- Needed: 1,500 a year, for a small air clamp.
- Job: press a steering pin onto its seat, and pull the cover that holds the pin into line without play. Distances are from the cylinder's axis.
- Body: from its front face at 22 mm, a smooth 6 mm hole runs 4.2 mm deep. An M5 × 0.5 thread continues inward from 17.3 to 13.5 mm.
- Pin: its head ends at 12.8 mm, with a 90 degree conical seat 4.8 mm wide. The seat's axis is 0.3 mm below the hole's.
- Seal: an O-ring 4.5 × 1 must hold 10 bar, 15 at proof, without crossing a thread.
- Tightened from the front to 1.5 N·m; nothing may stand out of the face.

Sealing and pressing are kept apart along the length. A 5.96 mm head carries the O-ring in the smooth hole. Its groove is 4.5 mm in diameter, so the 1 mm cord has 0.75 mm of room and is squeezed 25 %.

Behind a relief comes the thread, with about 3.75 mm engaged, or seven turns. At 1.5 N·m the screw presses with roughly 1,500 N, which puts about 50 MPa of shear on the body's thread.

The 90 degree point matches the pin's seat and ends in a 1.5 mm flat. Because it enters 0.3 mm high, it bears on one side of the cone and lifts the pin and cover as it presses.

At 10 mm long, the screw ends 0.55 mm below the face. Its head keeps 0.35 mm of free travel, so the point always seats first.

It is turned from tempered 42CrMo4 and blackened, with a broached 2.5 mm hexagon socket.

CAD program (build123d, mm):

```python
"""Set screw 12."""

import math
from types import SimpleNamespace
from build123d import *

EDGE = 0.3  # broken edge
SQUARE_EDGE = 0.2  # an edge that lies against a retaining ring or a narrow step
SNAP_LAND = 1.3
SNAP_T = 1.2
GLAND_WIDTH = 2
END_FLANGE = 4
END_PAD = 1
COVER_LIFT = 0.3  # the set screw lifts the rod cover off its step, against the snap ring
GLAND_LAND = 1.7  # the spigot is whole for this much above and below its O-ring
COVER_FLAT = 3  # one flat down the spigot is the air way and the seat of the guide pin's head
BUSH_DEPTH = 12
GROOVE_LIP = 0.7
NOSE_CLEAR = 0.3
PIN_HEAD_T = 2.3
PIN_CONE = 4.8
SCREW_HEAD, SCREW_SOCKET = 6, 2.5
SCREW_HEAD_L, SCREW_PLAY, SCREW_TIP = 3.3, 0.04, 1.5
SCREW_GLAND = 4.5
SCREW_GLAND_WIDTH = 1.5
SCREW_LAND = 1
SCREW_RELIEF, SCREW_RELIEF_WIDTH, SOCKET_DEPTH, SOCKET_PILOT = 4.2, 0.9, 2.5, 3.2
SCREW_OFFSET = 0.3  # its axis lies above the pin's by more than the heights can stray, so its point always lifts
SCREW_RESERVE = 0.35  # free travel under its head
DRILL_CONE = math.tan(math.radians(31))
STUB_L = 15
PISTON_H = 11
PISTON_HUB = 3.5
PISTON_SEAL_DEPTH = 3.5
SPACER_T = 3
MAGNET_GAP = 0.5
MAGNET_WIDTH = 5
BUMPER_T = 2.5
BUMPER_SEAT = 1
M5 = SimpleNamespace(name="M5", d=5, pitch=0.8, core=4.2, depth=5, feed=2)
M5_FINE = SimpleNamespace(name="M5x0.5", d=5, pitch=0.5, core=4.5)
ROD_12 = dict(
    length=77, port=M5, lower_port_z=7.5, upper_port_z=69, screw_z=60, boss=23, boss_h=23, rod=12, rod_out=25,
    arm_w=16, arm_h=16, arm_tip_h=13, arm_slope_l=30, arm_back=9, arm_nose=7, reach=35, bolt_l=30, bolt_drop=21,
    cap_screw=8, cap_pitch=1.25, cap_head=13, cap_socket=6, cap_cbore=13.5,
    flats=11, arm_seat=3.5, cap_hole=8.5, washer_bore=8.4, washer_t=0.8,
    swing_stroke=12, clamp_stroke=10, seat_depth=7, stub=8, bush_l=20, bumper=20,
    pin=4, groove_depth=3.5, set_screw_l=10,
)


def clamp_size(**row):
    """A row of the size table with what follows from it. Heights (_z) are above the base, released."""
    s = SimpleNamespace(**row)
    s.stroke = s.swing_stroke + s.clamp_stroke
    s.end_cover_z = s.seat_depth - END_FLANGE
    s.piston_z = s.seat_depth + END_PAD + BUMPER_T - BUMPER_SEAT + s.stroke
    s.spacer_z = s.piston_z + PISTON_H + PISTON_HUB
    s.shoulder_z = s.spacer_z + SPACER_T - BUMPER_SEAT
    s.rod_z = s.shoulder_z - STUB_L
    s.cover_z = s.shoulder_z + BUMPER_T
    s.step_z = s.cover_z - COVER_LIFT
    s.snap_z = s.length - SNAP_LAND - SNAP_T
    s.gland_z = s.snap_z - GLAND_LAND - GLAND_WIDTH / 2
    s.flat_z = s.gland_z - GLAND_WIDTH / 2 - GLAND_LAND
    s.pin_z = s.screw_z - SCREW_OFFSET
    s.boss_z = s.length + s.boss_h
    s.bush_z = s.boss_z - BUSH_DEPTH - s.bush_l
    s.arm_z = s.boss_z + s.rod_out
    s.rod_l = s.arm_z + s.arm_seat - s.rod_z
    s.cbore_depth = s.cap_screw + s.washer_t
    s.washer_z = s.arm_z + s.arm_h - s.cbore_depth
    s.bolt_z = s.arm_z - s.bolt_drop
    s.magnet_bore = s.bore - 2 * (MAGNET_GAP + MAGNET_WIDTH)
    s.spanner = (s.stub + s.bore) / 2 - PISTON_SEAL_DEPTH  # between the piston's two spanner holes
    s.groove_floor = s.rod / 2 - s.groove_depth  # from the rod's axis, as are the next six
    s.groove_lip = s.rod / 2 - GROOVE_LIP
    s.pin_tip = s.groove_floor + NOSE_CLEAR
    s.cover_flat = s.seat / 2 - COVER_FLAT
    s.pin_end = s.cover_flat + PIN_HEAD_T
    s.screw_tip = s.pin_end - (PIN_CONE - SCREW_TIP) / 2 + SCREW_OFFSET
    s.screw_end = s.screw_tip + s.set_screw_l
    s.screw_seat_depth = s.rib - s.screw_end + SCREW_HEAD_L + SCREW_RESERVE
    return s


BORE_25 = clamp_size(**ROD_12, bore=25, side=40, holes=28, rib=22, rib_top=10, rib_foot=14, slots=11, seat=27, at=(43, -143), snap_w=1.75,
                     clip_t=1.2, clip_groove=1.3, clip_d=28.4, clip_back=2.9, clip_lug=4.7, clip_eye=2, snap_eye=None)


def half_section(*points):
    """The sketch of a round piece, from (radius, height) corners."""
    with BuildSketch(Plane.XZ) as sketch:
        Polygon(*points, align=None)
    return sketch.sketch


s = BORE_25

# z = 0 is the socket's face. Its point presses the pin onto its seat, turns the rod cover into line, and clamps it
# against the far wall and up against the snap ring, which so takes the air's thrust
head, gland, relief, shank, tip = (d / 2 for d in (SCREW_HEAD - SCREW_PLAY, SCREW_GLAND, SCREW_RELIEF, M5_FINE.d, SCREW_TIP))
gland_z, thread_z = -SCREW_LAND - SCREW_GLAND_WIDTH, -SCREW_HEAD_L - SCREW_RELIEF_WIDTH
with BuildPart() as screw:
    revolve(half_section(
        (0, -s.set_screw_l), (tip, -s.set_screw_l), (shank, shank - tip - s.set_screw_l), (shank, thread_z), (relief, thread_z),
        (relief, -SCREW_HEAD_L), (head - SQUARE_EDGE, -SCREW_HEAD_L), (head, SQUARE_EDGE - SCREW_HEAD_L),
        (head, gland_z), (gland, gland_z), (gland, -SCREW_LAND), (head, -SCREW_LAND), (head, -EDGE), (head - EDGE, 0),
        (SCREW_SOCKET / 2, 0), (SCREW_SOCKET / 2, -SOCKET_PILOT), (0, -SOCKET_PILOT - DRILL_CONE * SCREW_SOCKET / 2)), Axis.Z)
    with BuildSketch():
        RegularPolygon(SCREW_SOCKET / 2, 6, major_radius=False)
    extrude(amount=-SOCKET_DEPTH, mode=Mode.SUBTRACT)

result = screw.part
```
